This gear passes a servo motor's torque to the hollow input sleeve of a reducer in a robot's base. 300 are needed a year. The datum is the sleeve's upper end face, and heights count upward from it.

- Sleeve: 112 mm outside, 66 mm bore, six M6 threads 12 mm deep on a 96 mm circle.
- Pinion: module 2, 24 teeth, 20 degrees, its axis 120 mm away. Its teeth run from -3 to +24 mm. The stage reduces 4:1.
- The housing's roof is at 30 mm. A bore in it holds a ball bearing 75 x 95 x 10, between 31 and 41 mm, which steadies the gear and may float endwise.
- A fixed 60 mm tube passes through the middle.
- Up to 750 rpm and 114 N m, reversing, in grease. Play at the teeth shows at the robot's hand.

Four times 24 gives 96 teeth, and module 2 then fits the 120 mm centres. The teeth are 25 mm wide. At 114 N m they carry 114 / 0.096 = 1,190 N, which is light for case-hardened 16MnCr5, so accuracy matters more than strength. I turn the blank, hob it, case harden it and grind the flanks. Only 0.03 mm comes off the tooth thickness for backlash.

A 3 mm deep register fits over the sleeve's 112 mm rim and centres the gear, and six M6 screws clamp it. Their heads are sunk 7 mm, below the gear's face, and their counterbores clear the bearing's 81 mm shoulder by 2 mm.

Above the teeth a hub rises to a 75 mm journal for the bearing. Register and journal are both ground, so that the teeth run true to the sleeve. The 66 mm bore continues the sleeve's and stays 3 mm clear of the tube.

CAD program (build123d, mm):

```python
"""Centre gear."""

import math
from typing import NamedTuple
from build123d import *

UP = (0, 0, 1)
RIGHT = (1, 0, 0)
FRONT = (0, 1, 0)
FIT = 0.04  # goes onto the register's diameter: the mean play of H7/h7 on the sleeve's rim
BACKLASH = 0.03
PITCH = {3: 0.5, 4: 0.7, 5: 0.8, 6: 1, 8: 1.25, 10: 1.5, 12: 1.75, 16: 2, 20: 2.5, 24: 3}
TAP_DRILL = {3: 2.5, 4: 3.3, 5: 4.2, 6: 5, 8: 6.8, 10: 8.5, 12: 10.2, 16: 14, 20: 17.5, 24: 21}
CLEARANCE = {3: 3.4, 4: 4.5, 5: 5.5, 6: 6.6, 8: 9, 10: 11, 12: 13.5, 16: 17.5}
COUNTERBORE = {4: 8, 5: 10, 6: 11, 8: 15, 10: 18, 12: 20, 16: 26}
LARGE_DOWEL, SMALL_DOWEL = (8, 20), (5, 12)
BEARINGS = {"6000": (10, 26, 8), "6001": (12, 28, 8), "6906": (30, 47, 9), "6813": (65, 85, 10), "6815": (75, 95, 10)}  # all with C3 clearance


def journal_of(bearing_number):
    """A k5 journal."""
    bore = BEARINGS[bearing_number][0]
    return bore + (0.01 if bore > 18 else 0.005)


def face(way, x=0, y=0, z=0):
    """The plane through a point that looks one of the six ways."""
    return Plane((x, y, z), x_dir=FRONT if way[0] else RIGHT, z_dir=way)


def polar(radius, angle):
    return radius * math.cos(math.radians(angle)), radius * math.sin(math.radians(angle))


class Ring(NamedTuple):
    """A circle of screws."""
    size: int
    count: int
    circle: float
    start: float = 0
    skip: tuple = ()

    @property
    def at(self):
        return tuple(polar(self.circle / 2, self.start + 360 * k / self.count) for k in range(self.count) if k not in self.skip)

    @property
    def dowel(self):
        return LARGE_DOWEL if self.size > 8 else SMALL_DOWEL


class Holes(NamedTuple):
    """Like holes in one face. kind: drilled, reamed or tapped; head: the counterbore's diameter and depth."""
    face: Plane
    at: tuple
    d: float
    depth: float
    kind: str = "drilled"
    through: bool = False
    head: tuple = (0, 0)
    above: float = 0  # how far the metal may rise above the face

    @property
    def drilled_depth(self):
        return self.depth if self.through or self.kind == "drilled" else self.depth + (3 * PITCH[self.d] if self.kind == "tapped" else 1)

    def outline(self):
        wide, deep = self.head if self.head[0] else (self.d, 0)
        core = TAP_DRILL[self.d] if self.kind == "tapped" else self.d
        foot = self.drilled_depth if self.kind == "reamed" else self.depth
        steps = [(wide / 2, self.above), (wide / 2, -deep), (self.d / 2, -deep), (self.d / 2, -foot), (core / 2, -foot), (core / 2, -self.drilled_depth)]
        return [(0, self.above), *dict.fromkeys(steps), (0, -self.drilled_depth)]


def tapped(plane, ring, depth, through=False):
    return Holes(plane, ring.at, ring.size, depth, "tapped", through)


def clear(plane, ring, depth, sunk=0):
    return Holes(plane, ring.at, CLEARANCE[ring.size], depth, through=True, head=(COUNTERBORE[ring.size], sunk) if sunk else (0, 0))


def dowel_hole(plane, ring, side=1):
    """For the dowel that clocks a ring, half a pitch before its first screw. side is -1 in a face that looks away from the screws' heads."""
    d, long = ring.dowel
    return Holes(plane, (polar(ring.circle / 2, side * (ring.start - 180 / ring.count)),), d, long / 2, "reamed")


class Round(NamedTuple):
    """A turned shape: steps (diameter, from, to) along Z, with every outer corner chamfered. lead: the diameter of a 20 degree cone at its top, for a seal's lip; entry: of one under its widest step."""
    outside: tuple
    inside: tuple = ()
    edge: float = 0.5
    lead: float = 0
    entry: float = 0

    def contour(self, inside=False):
        steps, way = (self.inside, -1) if inside else (self.outside, 1)
        points = []
        for k, (d, low, high) in enumerate(steps):
            for z, other, inward in ((low, k - 1, 1), (high, k + 1, -1)):
                rise = way * (d - steps[other][0]) / 2 if 0 <= other < len(steps) else 9
                edge = min(self.edge, rise / 2) if d and rise > 0.2 else 0
                points += [(d / 2 - way * edge, z), (d / 2, z + inward * edge)][::inward]
        cone = lambda wide, narrow: (wide - narrow) / 2 / math.tan(math.radians(20))
        if self.lead and not inside:
            points[-2:] = [(d / 2, high - cone(d, self.lead)), (self.lead / 2, high)]
        if self.entry and not inside:
            (d, low, _), first = max(steps), 4 * steps.index(max(steps))
            points[first:first + 2] = [(self.entry / 2, low), (d / 2, low + cone(d, self.entry))]
        return list(dict.fromkeys(points))

    def outline(self):
        inner = self.contour(True) if self.inside else [(0, self.outside[0][1]), (0, self.outside[-1][2])]
        return self.contour() + inner[::-1]


def outline_of(points, plane=Plane.XZ, radii=()):
    """A closed sketch through the points; radii rounds the corners, one number for each."""
    with BuildSketch(plane) as sketch:
        turn = sum(a[0] * b[1] - a[1] * b[0] for a, b in zip(points, [*points[1:], points[0]]))
        Polygon(*(points if turn > 0 else points[::-1]), align=None)
        for point, radius in zip(points, radii):
            if radius:
                fillet(sketch.vertices().sort_by_distance((*point, 0))[0], radius)
    return sketch.sketch


def spun(points, radii=()):
    """The solid that an outline (radius, height) sweeps about Z."""
    with BuildPart() as part:
        revolve(outline_of(points, radii=radii), Axis.Z)
    return part.part


def machine(*features):
    """Cuts holes, seats and pads out of the part that is being built."""
    for feature in features:
        with Locations(feature.face), Locations(*feature.at):
            add(spun(feature.outline()), mode=Mode.SUBTRACT)


def tooth_half_angle(module, teeth, radius, backlash):
    """Half the angle that a 20 degree involute tooth takes at a radius."""
    involute = lambda angle: math.tan(angle) - angle
    pitch, pressure = module * teeth / 2, math.radians(20)
    return (math.pi * module / 2 - backlash) / (2 * pitch) + involute(pressure) - involute(math.acos(min(pitch * math.cos(pressure) / radius, 1)))


class Teeth(NamedTuple):
    module: float
    count: int
    low: float
    high: float

    @property
    def tip(self):
        return self.module * (self.count + 2)


def tooth_gaps(teeth):
    """The sketch of all gaps of a spur gear, with a tooth on +X."""
    module, count = teeth[:2]
    pitch = module * count / 2
    root, start = pitch - 1.25 * module, max(pitch - module, pitch * math.cos(math.radians(20)))
    half = lambda radius: 180 / count - math.degrees(tooth_half_angle(module, count, radius, BACKLASH))
    with BuildSketch() as gap:
        with BuildLine():
            radii = [start + (pitch + 1.1 * module - start) * k / 4 for k in range(5)]
            flanks = [Spline(*[polar(r, side * half(r)) for r in radii]) for side in (1, -1)]
            feet = [polar(root, side * half(start) * 0.72) for side in (1, -1)]
            Polyline(flanks[0] @ 0, *feet, flanks[1] @ 0)
            Polyline(flanks[0] @ 1, (pitch + 2 * module, 0), flanks[1] @ 1)
        make_face()
    with BuildSketch(Plane.XY.offset(teeth.low)) as gaps:
        with PolarLocations(0, count, 180 / count):
            add(gap.sketch)
    return gaps.sketch


def hob(teeth):
    """Cuts spur teeth into the part that is being built."""
    extrude(tooth_gaps(teeth), teeth.high - teeth.low, UP, mode=Mode.SUBTRACT)


class Reducer(NamedTuple):
    """The case's mounting face is z = 0: its pilot points to -Z, flange and nose to +Z. Each size is (diameter, reach from that face)."""
    pilot: tuple
    flange: tuple
    nose: tuple
    carrier: tuple  # diameter, from, to
    rim: Ring
    hub: Ring
    input: Round
    ratio: float  # with the carrier as the output; one less where the case is
    sunk: float = 0
    web: tuple = ()  # where the case is the output: its end wall, which carries the input's far bearing
    passage: tuple = ()  # the grease's way through the carrier: from the axis, angle, across

    @property
    def rim_holes(self):
        return clear(face(UP, z=self.flange[1]), self.rim, self.flange[1], self.sunk)

    @property
    def hub_holes(self):
        return tapped(face(UP, z=self.carrier[2]), self.hub, 1.5 * self.hub.size + 5)

    @property
    def hub_dowel(self):
        return dowel_hole(self.hub_holes.face, self.hub)

    @property
    def key_at(self):
        return sum(self.input.outside[0][1:]) / 2


J1_REDUCER = Reducer((300, 25), (347, 30), (296, 60), (250, -25, 72), Ring(12, 16, 324, 11.25), Ring(16, 12, 200), Round(((112, -33, 10), (126, 10, 30), (100, 30, 50)), ((66, -33, 50),)), 34.86, passage=(110, 15, 10))
J1_GEAR_TEETH = Teeth(2, 96, -3, 22)
J1_GEAR = Round(((J1_GEAR_TEETH.tip, -3, 22), (81, 22, 31), (journal_of("6815"), 31, 41)), ((J1_REDUCER.input.outside[0][0] + FIT, -3, 0), (66, 0, 41)))
J1_GEAR_HOLES = clear(face(UP, z=22), Ring(6, 6, 96), 22, 7)


def spot(frame, *point):
    return list((frame * Pos(*point)).position)


def way(frame, direction):
    return list(Vector(spot(frame, *direction)) - frame.position)


with BuildPart() as part:
    revolve(outline_of(J1_GEAR.outline()), Axis.Z)
    hob(J1_GEAR_TEETH)
    machine(J1_GEAR_HOLES)

result = part.part
```
